Design the hollow shaft that joins motor, brake and reducer input in a robot's waist joint, turning at up to 533 rpm with 4 N m at peak, in both directions. Taking the reducer's rear face as zero, a wave generator with a 24 mm bore sits 3 to 10 mm in front; behind it follow a 25 mm bearing at 0 to 7, a magnet ring of 62 bore at 12 to 31, a brake hub of 27.56 bore at 37 to 54.5, an encoder ring of 27.68 bore up to 56.5, and a second 25 mm bearing at 61 to 68. A cable tube, 18 mm across, runs through the middle at the joint's slow speed and must not be touched. Two a year, dry and indoors.

The tube sets the bore: 19 mm leaves it about 0.5 mm all round. The wave generator's 24 mm bore then leaves a wall of 2.5 mm at the nose. Torsion there is only 16 x 4,040 x 24.04 / (π x (24.04⁴ - 19⁴)) = 2.4 MPa, so the fits choose the material, not strength. 42CrMo4 takes presses on thin walls, and journals and seats are ground in one setting to run true.

The nose is 24.04 mm and the brake's seat 27.6, both 0.04 tight. The journals are 25.01. The magnet seat is 61.92, which leaves a glue line.

Behind the front bearing a small collar bears on its inner ring alone. From the 63.9 mm flange back, the diameters step down, so magnets, brake, encoder ring and rear bearing all go on from behind, and magnets and brake each meet a shoulder.

CAD program (CadQuery, mm):

```python
"""Rotor shaft 40. z = 0 is the reducer's output face; its rear face, the brief's zero, lies at z = -52, and what is behind it lies toward -z."""

import cadquery as cq

gear, bearing, bore = 52, (25, 37, 7), 19
stack, coil, rotor = 15, 6, 62
brake, board = (90, 18), 7

z_bearing = -gear - bearing[2]
z_stack = z_bearing - 1 - coil
z_brake = z_stack - stack - coil - 1
z_board = z_brake - brake[1]
z_cap = z_board - board
hub = bearing[0] + 2.6
PRESS = 0.04
RACE = 0.01
BOND = 0.08

journal, nose, seat, c = (bearing[0] + RACE) / 2, (bearing[0] - 1 + PRESS) / 2, (rotor - BOND) / 2, 0.3
tip, collar, rotor_end, end = 10 - gear, z_stack + 2, z_stack - stack - 2, z_cap - bearing[2]

# corners (radius, along)
profile = [
    (bore / 2, tip), (nose - c, tip), (nose, tip - c), (nose, 3 - gear), (journal, 2.5 - gear), (journal, z_bearing),
    (hub / 2, z_bearing), (hub / 2, z_bearing - 1), (seat + 1, z_bearing - 1), (seat + 1, collar),
    (seat, collar), (seat, rotor_end + c), (seat - c, rotor_end),
    (hub / 2 + 1.5, rotor_end), (hub / 2 + 1.5, z_brake - 1), (hub / 2, z_brake - 1),  # the brake's hub stops here
    (hub / 2, z_cap + c), (hub / 2 - c, z_cap), (journal, z_cap), (journal, end + c), (journal - c, end), (bore / 2, end),
]
shaft = cq.Workplane("XZ").polyline(profile).close().revolve(360, (0, 0, 0), (0, 1, 0))

result = shaft
```
